Stacked to 80 mm, these sheets form the stator iron of a six-pole servo motor that runs at 4,000 rpm, where the field alternates at 200 Hz with about 1.0 mWb a pole. Measured from the axis, the stack is shrunk into a 63.00 mm aluminium bore, a 38.6 mm rotor with 39.3 mm guide rings at its ends must pass through the middle, and a 2 mm square key sits with its inner face at radius 30.2; there are 18 coil sides, each of 29 wires of 0.71 mm in a 0.2 mm liner. The motors number 1,500 a year, which makes 240,000 sheets.

At 240,000 sheets a year a progressive die is the natural choice; a laser would have to trace 18 slots in each one. The sheet is M400-50A, 0.5 mm thick, with bonding varnish: plain steel would heat far more at 200 Hz.

The bore is 39.5 mm, which leaves 0.45 mm to the rotor and 0.1 mm to the guide rings. Three teeth serve each pole. At 3.6 mm wide they carry 1.0 mWb/(3 x 3.6 x 80 mm²) = 1.16 T on average, 1.8 T at the peak, about as much as the steel takes. The ring behind the slots is 4.5 mm and carries half the flux at 1.4 T.

What remains is slot: about 28 mm², of which 29 wires fill 40% with copper. The slot mouth is 2 mm wide. The outside is 63.09 mm for a firm shrink fit. The key's notch lies behind a tooth, where it narrows the ring least: 3.7 mm of iron is left to the nearest slots, at about 1.7 T. Behind a slot it would be 3.2 mm, at 1.95 T.

The model, in FreeCAD:

```python
"""Lamination."""

import math
import FreeCAD as App
import Part
from FreeCAD import Vector

STATOR_D = 63
STATOR_BORE = 39.5
STATOR_SHRINK = 0.09
LAMINATION_T = 0.5
SLOTS, SLOT_FIRST = 18, 90
SLOT_PITCH = 360 / SLOTS
TOOTH_W, SLOT_MOUTH, SLOT_LIP, SLOT_TOP, SLOT_BOTTOM, SLOT_R = 3.6, 2, 20.4, 21, 27, 1
STATOR_KEY_W = 2
STATOR_KEY_ROOT = 30.2
STATOR_KEY_ANGLE = 240
KEY_EDGE = 0.2


def slot_half_width(x):
    """Half a slot's width at x from the axis, between teeth with parallel sides."""
    half_pitch = math.radians(SLOT_PITCH / 2)
    return x * math.tan(half_pitch) - TOOTH_W / 2 / math.cos(half_pitch)


def slot_mouth():
    """One side of a slot's mouth, from inside the bore past the tooth's tip."""
    return [(STATOR_BORE / 2 - 1, SLOT_MOUTH / 2), (SLOT_LIP, SLOT_MOUTH / 2), (SLOT_TOP, slot_half_width(SLOT_TOP))]


def upright_edges(shape):
    """The edges that run through the lamination's thickness."""
    return [e for e in shape.Edges if abs(e.CenterOfMass.z - LAMINATION_T / 2) < 0.01]


origin, axis = Vector(0, 0, 0), Vector(0, 0, 1)

side = slot_mouth() + [(SLOT_BOTTOM, slot_half_width(SLOT_BOTTOM))]
points = [Vector(x, -y, 0) for x, y in side] + [Vector(x, y, 0) for x, y in side[::-1]]
slot = Part.Face(Part.makePolygon(points + points[:1])).extrude(Vector(0, 0, LAMINATION_T))
slot = slot.makeFillet(SLOT_R, [e for e in upright_edges(slot) if e.CenterOfMass.x > SLOT_BOTTOM - 0.01])

key = Part.makeBox(2 * STATOR_KEY_W, STATOR_KEY_W, LAMINATION_T, Vector(STATOR_KEY_ROOT, -STATOR_KEY_W / 2, 0))
key = key.makeFillet(KEY_EDGE, upright_edges(key))
key.rotate(origin, axis, STATOR_KEY_ANGLE - SLOT_FIRST)

lamination = Part.makeCylinder((STATOR_D + STATOR_SHRINK) / 2, LAMINATION_T)
lamination = lamination.cut(Part.makeCylinder(STATOR_BORE / 2, LAMINATION_T))
for i in range(SLOTS):
    lamination = lamination.cut(slot.rotated(origin, axis, i * SLOT_PITCH))
lamination = lamination.cut(key)

result = lamination.removeSplitter()
Part.show(result)
```
